Please close the underside of a servo whose circuit board lies right at the joint. Depths are measured down from that joint; X is from the middle of the 40.3 x 20.2 mm outline.

- The case above has a recess 0.7 mm deep behind a 0.8 mm rim, with screw posts of 2.3 mm radius.
- The board's underside is at depth 0.3. Its tabs, 3 mm wide and 18.4 mm across, lie at X -11 and 7, and must be kept on their seats.
- Parts under the board stand about 1.1 mm tall. A foam pad, 29 x 13 x 3 mm, should be squeezed by a quarter against them.
- Four 2 mm screws clamp the housing from below at X ±17.6, Y ±7.6. Their heads are 3.8 x 1.66 mm and bear at depth 3.3.
- A rubber lead grommet leaves at the -X end, centred at depth 0.8. Its neck wants a 5.6 x 3 mm opening, of which a notch in the case above gives the top 0.7 mm; its inner flange is 7.4 x 4.2 x 1.2 mm.

Dirt must stay out. Quantity: 20,000 a year.

The depth follows from the stack: 0.3 mm to the board, 1.1 mm of parts, 2.25 mm of squeezed foam and a 1.3 mm floor make 4.95 mm, rounded to 5. It is a plain open box with 1° of draft, moulded in PA6-GF30.

A lip 0.6 mm high and 0.8 mm thick enters the case's recess with 0.1 mm of play and makes a stepped path against dirt. It is interrupted at the board's tabs, where shallow pockets keep them seated. Because the tabs lie unevenly about the middle, the cover fits only one way round.

The screw heads sit in open corners 1.7 mm deep, so the 1.66 mm heads do not stand proud. The corners need no side action, and the solid columns above them take the clamping load. Screw holes are 2.2 mm.

At the lead's end a 5.6 mm notch with a flared mouth takes the grommet's neck, and a pocket behind it traps the flange.

CAD program (build123d, mm):

```python
"""Bottom cover. Z = 0 is its underside and the joint is at Z = 5, so a depth below the joint is 5 - Z."""

import math
from build123d import *

LENGTH, WIDTH, CORNER_R, WALL = 40.3, 20.2, 1, 1.3
CASE_Z = 5
LEAD_IN = 0.2
MOUTH = 0.3
SCREW_X, SCREW_Y = 17.6, 7.6
SCREWS = [(sx * SCREW_X, sy * SCREW_Y) for sx in (-1, 1) for sy in (-1, 1)]
SCREW_HOLE = 2.2
SCREW_SEAT_Z = 1.7
RECESS_RIM = 0.8
RECESS_R = 1.6
POST_R = 2.3
BASE_LIP_H = 0.6
LIP_PLAY = 0.1
LIP_WALL = 0.8
BOARD_RECESS = 0.7
BASE_DRAFT, BASE_EDGE_R, HEAD_ROOM_R, FLOOR_FILLET = 1, 0.9, 2.15, 0.3
BOARD_T = 1
TAB_X = (-11, 7)
TAB_W = 3
BOARD_Z = CASE_Z + BOARD_RECESS - BOARD_T
NOTCH_W = 5.6
NOTCH_H = 3
LEAD_Z = CASE_Z + BOARD_RECESS - NOTCH_H / 2  # low enough for the servo to tilt into the standard 41 x 20.6 opening
RELIEF_FLANGE_W = 7.4
RELIEF_FLANGE_H = 4.2
BASE = (Align.CENTER, Align.CENTER, Align.MIN)


def level(z):
    return Plane.XY.offset(z)


def corner_columns(radius):
    """Four corner fills, each rounded about its screw."""
    with BuildSketch() as columns:
        with Locations(*[(x + math.copysign(radius, x), y + math.copysign(radius, y)) for x, y in SCREWS]):
            RectangleRounded(4 * radius, 4 * radius, radius)
    return columns.sketch


def recess(inset):
    """The recess in each end of the centre case, which spares the four screw posts."""
    long, wide = LENGTH - 2 * (RECESS_RIM + inset), WIDTH - 2 * (RECESS_RIM + inset)
    with BuildSketch() as outline:
        Rectangle(long, wide)
        add(corner_columns(POST_R + inset), mode=Mode.SUBTRACT)
        fillet([v for v in outline.vertices() if abs(v.X) > long / 2 - 0.01 or abs(v.Y) > wide / 2 - 0.01], RECESS_R - inset)
    return outline.sketch


def board_tabs(play):
    """The board's four tabs, with play round them; they lie unevenly, so the bottom cover fits one way only."""
    with BuildSketch() as tabs:
        with Locations(*[(x, 0) for x in TAB_X]):
            Rectangle(TAB_W + 4 * play, WIDTH - 2 * (RECESS_RIM + LIP_PLAY - play))
    return tabs.sketch


def base_skin():
    with BuildPart() as skin:
        with BuildSketch(level(CASE_Z)):
            RectangleRounded(LENGTH, WIDTH, CORNER_R)
        extrude(amount=CASE_Z, dir=(0, 0, -1), taper=BASE_DRAFT)
        fillet(skin.edges().group_by(Axis.Z)[0], BASE_EDGE_R)
    return skin.part


def base_room():
    """The inside of the bottom cover, with pockets that keep the board's tabs on their seats, and the strain relief's notch."""
    with BuildPart() as room:
        with BuildSketch(level(CASE_Z)):
            add(recess(LIP_PLAY + LIP_WALL))
        extrude(amount=CASE_Z - WALL, dir=(0, 0, -1), taper=BASE_DRAFT)
        fillet(room.edges().group_by(Axis.Z)[0], FLOOR_FILLET)
        with BuildSketch(level(BOARD_Z - LIP_PLAY)):
            add(board_tabs(LIP_PLAY))
        extrude(amount=CASE_Z - BOARD_Z + LIP_PLAY)
        with BuildSketch(Plane.YZ.offset(-LENGTH / 2)):
            half = [(NOTCH_W / 2, LEAD_Z - NOTCH_H / 2), (NOTCH_W / 2, CASE_Z - MOUTH), (NOTCH_W / 2 + MOUTH, CASE_Z)]
            Polygon(*half, *[(-y, z) for y, z in half[::-1]], align=None)
        extrude(amount=2 * WALL)
        with Locations((WALL - LENGTH / 2, 0, CASE_Z)):
            Box(WALL, RELIEF_FLANGE_W + 2 * LEAD_IN, CASE_Z - LEAD_Z + RELIEF_FLANGE_H / 2 + LEAD_IN, align=(Align.MIN, Align.CENTER, Align.MAX))
    return room.part


with BuildPart() as cover:
    add(base_skin())
    # Lip, chamfered on both sides, and open at the strain relief and the board's tabs
    with BuildSketch(level(CASE_Z)):
        add(recess(LIP_PLAY))
        add(recess(LIP_PLAY + LIP_WALL), mode=Mode.SUBTRACT)
    extrude(amount=BASE_LIP_H)
    chamfer(cover.edges().group_by(Axis.Z)[-1], LEAD_IN)
    with BuildSketch(level(CASE_Z)):
        add(board_tabs(LIP_PLAY))
        with Locations((-LENGTH / 2, 0)):
            Rectangle(4 * WALL, RELIEF_FLANGE_W + 2 * LEAD_IN)
    extrude(amount=BASE_LIP_H, mode=Mode.SUBTRACT)
    add(base_room(), mode=Mode.SUBTRACT)
    # The screw heads lie in open corners
    with BuildSketch():
        add(corner_columns(HEAD_ROOM_R))
    extrude(amount=SCREW_SEAT_Z, mode=Mode.SUBTRACT)
    with Locations(*SCREWS):
        Cylinder(SCREW_HOLE / 2, CASE_Z, align=BASE, mode=Mode.SUBTRACT)

result = cover.part
```
